A bundle of cables and air tubes, 16 mm across, runs down through the hollow input shaft of a robot's waist reducer. The shaft spins at up to 2,800 rpm; this part keeps the bundle from touching it.

- Datum: the end face of the reducer's slow output, measured downward.
- Spinning shaft: 23 mm bore, from 2.5 to 64 mm.
- Output: recess 35 mm across and 2 mm deep; its floor has a 33 mm hole.
- The arm's foot lies 0.2 mm above the datum, with a 22 mm hole in it, and is screwed to the output. This part must be held between them and turn with the arm.
- The bundle twists and slides a little at both ends; no sharp edges.
- Below, the bundle starts to bend at about 76 mm.
- Must not need grease. 200 a year.

The space between a 16 mm bundle and a 23 mm spinning bore has to hold a wall and a gap on each side of it. The tube is 21.5 mm outside and 18.5 mm inside. That leaves 0.75 mm to the shaft, a 1.5 mm wall and room for the bundle to move.

Acetal suits this: it is slippery without grease, does not cut cable jackets, and turns cleanly into a thin tube.

At the top a flange 34.5 mm across sits in the output's recess, on the ledge round the 33 mm hole. It is 2.2 mm thick, which fills the recess and the 0.2 mm gap above it, so the arm's foot holds it down and no screws are needed.

The tube reaches 70 mm down, 6 mm past the end of the spinning shaft and short of where the bundle bends. Both ends of the bore are flared by 0.8 mm a side so that the cables meet no sharp edge.

CAD program (CadQuery, mm):

```python
"""Waist sleeve. z = 0 is the end face of the reducer's output, and +z points down."""

import cadquery as cq

GAP = 0.2  # between the output's end face and the arm's foot; the flange fills it
SHAFT_STEP = 3  # what a shaft is thicker behind the shoulder on which its hub stops
WAIST_GEAR_SHAFT = 30
WAIST_GEAR_BORE = 23

SLEEVE_FLANGE_T = 2
WAIST_SLEEVE_L = 70


def make_sleeve(gear_shaft, gear_bore, length):
    """Keeps the harness off the spinning input shaft; the link clamps its flange to the unit."""
    flange, d = gear_shaft + SHAFT_STEP + 1.5, gear_bore - 1.5
    bore = d - 3
    outside = [(flange, -GAP), (flange, SLEEVE_FLANGE_T), (d, SLEEVE_FLANGE_T), (d, length)]
    inside = [(bore + 1.6, -GAP), (bore, -GAP + 0.8), (bore, length - 0.8), (bore + 1.6, length)]
    return (
        cq.Workplane("XZ")
        .polyline([(diameter / 2, z) for diameter, z in outside + inside[::-1]])
        .close()
        .revolve(360, (0, 0, 0), (0, 1, 0))
    )


result = make_sleeve(WAIST_GEAR_SHAFT, WAIST_GEAR_BORE, WAIST_SLEEVE_L)
```
